An 18 kg battery tray, 209 mm wide, needs a lid that also locks it in its cabinet. Origin: middle of the tray's front wall, inner face; y rearward, x 0 at mid-load, lid side negative.

- Load ends at x -32.5. Tray end walls: outer faces at y -1 and 490, M3 threads at x -22.5, z ±89. A plug flange, 38 x 12, sits on the rear one at x 0, z -50.
- A rail crosses above, its lower edge at x -35.5, its front face at y -8.8. The tray stops there when home, held by M4 screws at x -40, z 55 and -53, 265 N each at 3 g. The cabinet's cover is at x -47.3.
- Drawn out, the tray must stop by itself after 140 mm and release by thumb. The rail's front flange, 1.5 thick, has a gap 22 wide at z 1; its rear flange has one 46 wide, both 6.5 deep.
- Each battery row needs a stop at y 458.5.

8,000 a year.

All of this can be cut and folded from one 1.0 mm galvanised sheet, so the catch and the locks cost no extra parts.

Two ears, 40 mm wide, run forward and turn up in front of the rail. They stop the tray, and the cabinet's screws clamp them. Their holes are 8 x 5.6, to take up the tray's play. I estimate just under 200 MPa at 3 g, to be tested.

The catch is a tongue, 40 wide and 100 long, with a 16 mm tip that passes the front gap. Bent up 2.5 degrees, its shoulders rise 4.4 mm, less 1.5 of clearance: 2.9 mm of hold. Bent a degree short, it still holds 1.1. Pressing the tip flush takes 3EId/L³ = about 6 N and 115 MPa at the root, so it springs back.

Side flanges of 14 mm stiffen the sheet. End laps take the M3 screws, and the rear one is cut away around the plug. Two lanced tabs stop the rows. The rear end tapers for easy entry.

The model, in CadQuery:

```python
"""Tray lid."""

from math import cos, radians, sin, tan
import cadquery as cq

SIDES = (-1, 1)
X, Y, Z = cq.Vector(1, 0, 0), cq.Vector(0, 1, 0), cq.Vector(0, 0, 1)
WIDTH = 85
THICK, THIN, RAIL_T = 1.2, 1.0, 1.5  # sheet gauges
FLOOR_X = WIDTH / 2 - THICK
COVER_PLAY = 0.2  # between the tray's rear wall and the lid's rear lap
LAP = 14
CLEAR = {3: 3.4, 4: 4.5, 5: 5.5, 6: 6.6}  # ISO 273
RAIL_Y = THICK + THIN
RAIL_X = -34.2
BLOCK_W, BLOCK_L, BLOCK_H = 65, 151, 94  # 12 V 9 Ah
PLAY = 0.5
SPACER_H = 8.5
FOAM_SET = 5.5
ROW_END, END_BAY = FOAM_SET + 3 * BLOCK_L, 30.5  # fuse and plug are wired in the bay behind the rows
TRAY_L, TRAY_HALF = ROW_END + END_BAY, BLOCK_H + SPACER_H + 2 * PLAY + THIN
LID_X, BED_X = -BLOCK_W / 2 - PLAY, BLOCK_W / 2 + PLAY  # inner faces of lid and tray
STOP, STOP_Z = (40, 10), 52  # tabs lanced from tray and lid
BEAD_H = 1.5
TAIL, TAPER = 11, 20  # the rear end tapers on all four sides
TAIL_RISE, END_W = TAIL * tan(radians(TAPER)), 2 * TRAY_HALF - 11
EAR_Z, EAR_W, EAR_H, EAR_HOLE = 54, 40, 12.5, (8, 5.6)  # the lid's ears are screwed to the rail
LID_SCREW_X, LID_SCREW_Z, LID_LAP_X = -22.5, 89, -16
LID_LAPS = [(-LID_SCREW_Z, 20), (0, 58), (LID_SCREW_Z, 20)]  # they back the tray's front wall
LID_ENDS = (-2 * THIN, TRAY_L + 2 * THIN + COVER_PLAY)
LID_SCREWS = [((LID_SCREW_X, y, s * LID_SCREW_Z), Y * way) for way, y in zip(SIDES, LID_ENDS) for s in SIDES]
TRAY_X, TRAY_Y = FLOOR_X - BEAD_H - THIN - BED_X, 11
EAR_HOLES = [(RAIL_X - TRAY_X + PLAY, THICK - TRAY_Y, s * EAR_Z) for s in SIDES]
DRAW, CATCH, CATCH_TIP, CATCH_ANGLE, CATCH_SLIT = 140, (100, 40), (20, 16), 2.5, 5  # the catch stops the tray before the tower tips
CATCH_Y = RAIL_Y + RAIL_T + DRAW - TRAY_Y  # its shoulders
CATCH_ROOT = (LID_X - THIN / 2, CATCH_Y + CATCH[0], 0)
PLUG_Z = -50
NOSE = (20, 8)
PLUG_SCREW = 15


def across(size, middle=0):
    return middle - size / 2, middle + size / 2


def slab(xs, ys, zs):
    """A box between limits."""
    middle = tuple(sum(span) / 2 for span in (xs, ys, zs))
    return cq.Workplane("XY", origin=middle).box(*(abs(b - a) for a, b in (xs, ys, zs)))


def flange(heel, back, up, width, height, t, angle=90):
    """A bend of inner radius t, and its flange. heel: the middle of the outer corner; back: toward the parent face."""
    start = setback(t, angle)
    a = radians(angle)
    out, inward = cq.Vector(-cos(a), sin(a), 0), cq.Vector(sin(a), cos(a), 0) * t
    return (
        cq.Workplane(cq.Plane(heel, back, back.cross(up)))
        .polyline([out * start, out * height, out * height + inward, out * start + inward])
        .radiusArc((start, t), -t)
        .lineTo(start, 0)
        .radiusArc(out * start, 2 * t)
        .close()
        .extrude(width / 2, both=True)
    )


def setback(t, angle):
    """From a bend's heel to where the flat begins."""
    return 2 * t * tan(radians(angle / 2))


def tail(heel, up, width, wall):
    """One face of a tray's tapered rear end, and the end wall that follows it."""
    ramp = Y * TAIL + up * TAIL_RISE
    wall_up = up * cos(radians(TAPER)) - Y * sin(radians(TAPER))
    slope = flange(heel, Y * -1, up, width, ramp.Length - setback(THIN, 90 - TAPER), THIN, TAPER)
    return slope.union(flange(cq.Vector(heel) + ramp, ramp * -1, wall_up, width, wall, THIN, 90 - TAPER))


def row_stops(sheet, x, up):
    """Tabs lanced from a sheet whose inner face is at x."""
    middle, root = x - up * THIN / 2, ROW_END + THIN / 2
    for s in SIDES:
        zs = across(STOP[0], s * STOP_Z)
        sheet = sheet.cut(slab(across(THIN, middle), (root - STOP[1], root), zs))
        sheet = sheet.union(slab((middle, middle + up * STOP[1]), across(THIN, root), zs))
    return sheet


top, heel, ear, root = LID_X - THIN, LID_ENDS[1] - TAIL, THICK - TRAY_Y, CATCH_ROOT[1]
end = heel - setback(THIN, TAPER)
lid = (
    slab((top, LID_X), (0, end), across(2 * TRAY_HALF - 4 * THIN))
    .union(tail((top, heel, 0), X, END_W, LID_LAP_X - top - TAIL_RISE))
    .cut(slab((-PLUG_SCREW - 6, 0), across(THIN, LID_ENDS[1] - THIN / 2), across(NOSE[1] + 8, PLUG_Z)))
)
for z, width in LID_LAPS:
    lid = lid.union(flange((top, LID_ENDS[0], z), Y, X, width, LID_LAP_X - top, THIN))
for s in SIDES:
    lid = (
        lid.union(flange((top, end / 2, s * TRAY_HALF), Z * -s, X, end, LAP, THIN))
        .union(slab((top, LID_X), (ear + 2 * THIN, 0), across(EAR_W, s * EAR_Z)))
        .union(flange((LID_X, ear, s * EAR_Z), Y, X * -1, EAR_W, EAR_H, THIN))
    )
for x, y, z in EAR_HOLES:
    lid = lid.cut(slab(across(EAR_HOLE[1], x), (y, y + THIN), across(EAR_HOLE[0], z)).edges("|Y").fillet(2))
for at, way in LID_SCREWS:
    lid = lid.cut(cq.Workplane(cq.Plane(at, X, way)).circle(CLEAR[3] / 2).extrude(-THIN))
lid = row_stops(lid, LID_X, 1)
# the catch springs out of its window; a thumb on its tip presses it flush
lid = (
    lid.cut(slab((top, LID_X), (CATCH_Y - CATCH_TIP[0] - CATCH_SLIT, root + CATCH_SLIT), across(CATCH[1] + 2 * CATCH_SLIT)))
    .union(slab((top, LID_X), (root + setback(THIN, CATCH_ANGLE), root + CATCH_SLIT), across(CATCH[1])))
    .union(flange((LID_X, root, 0), Y, X * -1, CATCH[1], CATCH[0] + CATCH_TIP[0], THIN, CATCH_ANGLE))
)
for s in SIDES:
    lid = lid.cut(slab((top - LAP, top), (CATCH_Y - CATCH_TIP[0] - 1, CATCH_Y), (s * CATCH_TIP[1] / 2, s * CATCH[1])))

result = lid
```
